- Carries a sack from below; twelve fingers, six on each of two jaws, hold one bag.
- Mounts in a 16.5 mm hole in a 12 mm thick bar. Datum: the hole's axis at the bar's top.
- The bag's underside lies 101 mm below the datum, its middle 221 mm to the inside. The opposite finger comes the same way from the other side.
- Bag: 380 mm wide, 50 kg, woven, filled with food or cement.
- To release, the jaw swings 35° outward about an axis 232 mm above the datum and 26 mm to the inside. The finger must then clear the bag's side.
- Passes through 40 mm gaps between rollers.
- Load: 150 N at the tip, if half the fingers carry the bag at the lift's full acceleration.
- Must be exchangeable singly, and adjustable in height.
- 720 a year.

Rod is the natural stock: it has no edges to cut the sack and slips through the roller gaps. At 16 mm it leaves 12 mm on each side. Stainless 304 needs no paint, which the sacks would rub off.

The rod is threaded M16 for 50 mm at one end, enough for a nut on each side of the bar and some height to set. Then it is bent once, with a 40 mm radius on the middle line. The straight leg drops 128 mm from its upper end, which stands 19 mm above the bar.

The lower leg reaches 175 mm inward. It supports most of each half of the bag and stops 46 mm short of its middle. When the jaw has swung open, the tip stands about 70 mm outside the bag.

The thread's core is the weakest section: 150 N x 175 mm makes 107 MPa there, about half of what 304 bears. The ends have 1.5 mm chamfers.

The model, in CadQuery:

```python
"""Finger."""

import cadquery as cq

FINGER_D = 16
FINGER_DROP = 128
FINGER_REACH = 175
FINGER_R = 40
FINGER_TIP = 1.5


def make_finger():
    """From its threaded end at the origin down, and in under the bag along -x."""
    path = (
        cq.Workplane("XZ")
        .moveTo(0, 0)
        .lineTo(0, FINGER_R - FINGER_DROP)
        .tangentArcPoint((-FINGER_R, -FINGER_DROP), relative=False)
        .lineTo(-FINGER_REACH, -FINGER_DROP)
    )
    return (
        cq.Workplane("XY")
        .circle(FINGER_D / 2)
        .sweep(path)
        .faces("%PLANE")
        .edges()
        .chamfer(FINGER_TIP)
    )


result = make_finger()
```
